This is the back of a small motor driver: it fixes the driver to a machine, carries the circuit board and takes 5.5 W from power parts pressed on a pad of 47 x 61 mm. With x from the front, y from the lower end and z from the mounting surface, it hangs flat on M4 threads at (11.5, 3) and (73, 147) mm, or on edge, with its rear against the machine, on two threads 144 mm apart at z = 14.5 mm. Seven standoffs, 4.2 mm thick, stand at (6.2, 15), (6.2, 135), (22, 33), (22, 90), (80, 15), (80, 90) and (80, 135); the cover reaches to x = 84.7 mm right down to the base, hooks in with two tabs 1.4 x 7 mm at z = 12 mm, 9.2 mm from both ends, and has a lip from z = 23.5 mm between y = 18 and 132. The room is 165 x 105 x 30 mm, and 6,000 a year are needed.

Two mounting directions and a heat path suggest an angle of aluminium, with one leg for each direction. It could be bent from sheet, but a bend leaves a radius inside just where the cover's walls come down. An extruded angle has a square corner, and its die costs far less than a casting tool.

The bar is 2.5 mm thick, with legs of 87.5 and 25.5 mm, sawn to 150 mm. Alloy 6063 extrudes well and spreads the heat.

All four mounting slots are 4.4 mm wide and open at the ends, so the driver slips under one screw that is already started, and the other then goes in. Holes of 4.2 mm take the standoffs, which are clinched in.

In the flange, two slots of 2 x 8 mm take the cover's tabs. The slots' ends are round and the tabs' corners square, so a centred tab can move 0.17 mm to each side in thickness, or 0.21 mm up or down, before its corners touch. Between its ends the flange is milled down to 23.3 mm, so the cover's lip passes 0.2 mm above it.

CAD program (build123d, mm):

```python
"""Driver base."""

from build123d import *

DRIVER_L = 150
DRIVER_W = 87.5
DRIVER_H = 25.5
BASE_T = 2.5
BASE_R = 3
FLANGE_X = DRIVER_W - BASE_T
SLOT_W = 4.4
SLOT_IN = 3
PLATE_SLOTS = [(11.5, SLOT_IN), (73, DRIVER_L - SLOT_IN)]
FLANGE_SLOT_Z = 14.5
FLANGE_EAR = 16.5
FLANGE_CUT = 23.3
CASE_SCREWS = [(6.2, 15), (6.2, DRIVER_L - 15)]
TAB_Y = 9.2  # tabs that hook the cover into the flange
TAB_SLOT = (2, 8, 12)
STANDOFF_D = 4.2
BOARD_SCREWS = [(22, 33), (22, 90), (80, 15), (80, 90), (80, 135)]


def outline(points, plane=Plane.XY):
    """A closed outline through (u, v) or (u, v, corner radius)."""
    with BuildSketch(plane) as sketch:
        with BuildLine():
            Polyline([p[:2] for p in points], close=True)
        make_face()
        for u, v, radius in (p for p in points if len(p) > 2):
            fillet(sketch.vertices().sort_by_distance((u, v, 0))[0], radius)
    return sketch.sketch


def base_section():
    """The extruded angle, as (x, z)."""
    return [(0, 0), (DRIVER_W, 0), (DRIVER_W, DRIVER_H), (FLANGE_X, DRIVER_H), (FLANGE_X, BASE_T), (0, BASE_T)]


ends = [(SLOT_IN, -1), (DRIVER_L - SLOT_IN, 1)]
with BuildPart() as base:
    extrude(outline(base_section(), Plane.XZ), DRIVER_L, dir=(0, 1, 0))
    fillet(base.edges().filter_by(Axis.Z).group_by(Axis.X)[0] + base.edges().filter_by(Axis.X).group_by(Axis.Z)[-1], BASE_R)
    # Mounting slots for M4, to fix the driver flat or on edge
    with BuildSketch():
        with Locations([(x, y + way * SLOT_IN) for (x, y), (_, way) in zip(PLATE_SLOTS, ends)]):
            SlotCenterToCenter(2 * SLOT_IN, SLOT_W, rotation=90)
        with Locations(CASE_SCREWS + BOARD_SCREWS):
            Circle(STANDOFF_D / 2)
    extrude(amount=BASE_T, mode=Mode.SUBTRACT)
    with BuildSketch(Plane.YZ.offset(FLANGE_X)):
        with Locations([(y + way * SLOT_IN, FLANGE_SLOT_Z) for y, way in ends]):
            SlotCenterToCenter(2 * SLOT_IN, SLOT_W)
        with Locations((TAB_Y, TAB_SLOT[2]), (DRIVER_L - TAB_Y, TAB_SLOT[2])):
            SlotOverall(TAB_SLOT[1], TAB_SLOT[0], rotation=90)
        # The flange is cut down where the cover's lip lies over it
        with Locations((DRIVER_L / 2, FLANGE_CUT)):
            RectangleRounded(DRIVER_L - 2 * FLANGE_EAR, 10, 2, align=(Align.CENTER, Align.MIN))
    extrude(amount=BASE_T, mode=Mode.SUBTRACT)

result = base.part
```
